A round float, 118 mm across, turns by hand in a plastic cup on a pool robot and has to stay where the owner sets it. Its lift tries to turn it with about 0.1 N m. Two small brakes in the cup, opposite each other, should hold it with a good margin and still let it turn by hand.

Each brake sits in a recess in the cup's bore, 9 mm wide and open at one end, with 5 mm from the hole's centre to its closed end. A 3 mm hole goes on through the remaining 2 mm of wall. The float's skin passes 1.4 mm from the recess's floor. The brake goes in from inside, before the float, and must not fall out or turn with it. It stays wet with pool water. At two a cup and two cups a robot, we use 80,000 a year.

Rubber gives grip and spring in one piece, so I use a small EPDM button. A stem 3.4 mm thick is pressed into the 3 mm hole and holds by its own squeeze; its tapered tip shows slightly outside. The head is 7.6 mm across and 0.8 mm thick. It lies wholly in the recess and can't be dragged out by the float.

Only a pip touches the float. It reaches 1.9 mm from the recess's floor, where 1.4 mm are free, so it is squeezed by 0.5 mm. At 2 mm across the tip I estimate 9 N. Two buttons at a radius of 59 mm, with a friction coefficient near 1, then hold about 1.1 N m: over ten times the float's own torque, and still easy by hand. Wet friction may be lower, so this has to be tested. A full-faced head would press much harder for the same squeeze and vary more with the cup's tolerance.

CAD program (CadQuery, mm):

```python
"""Friction button. Its pip is squeezed 0.5 on the float, with about 9 N, and keeps the setting; its stem shows in the cup's side."""

import cadquery as cq

BUTTON_D = 3
BUTTON_PIP_D, BUTTON_PIP_H = 2, 1.9

pip, stem = BUTTON_PIP_D / 2, BUTTON_D / 2 + 0.2
button = (
    cq.Workplane("XZ")
    .polyline([(0, -BUTTON_PIP_H), (pip, -BUTTON_PIP_H), (pip + 0.5, -0.8), (3.6, -0.8), (3.8, 0), (stem, 0), (stem, 1.8), (1, 2.3), (0, 2.3)])
    .close()
    .revolve(360, (0, 0, 0), (0, 1, 0))
)

result = button
```
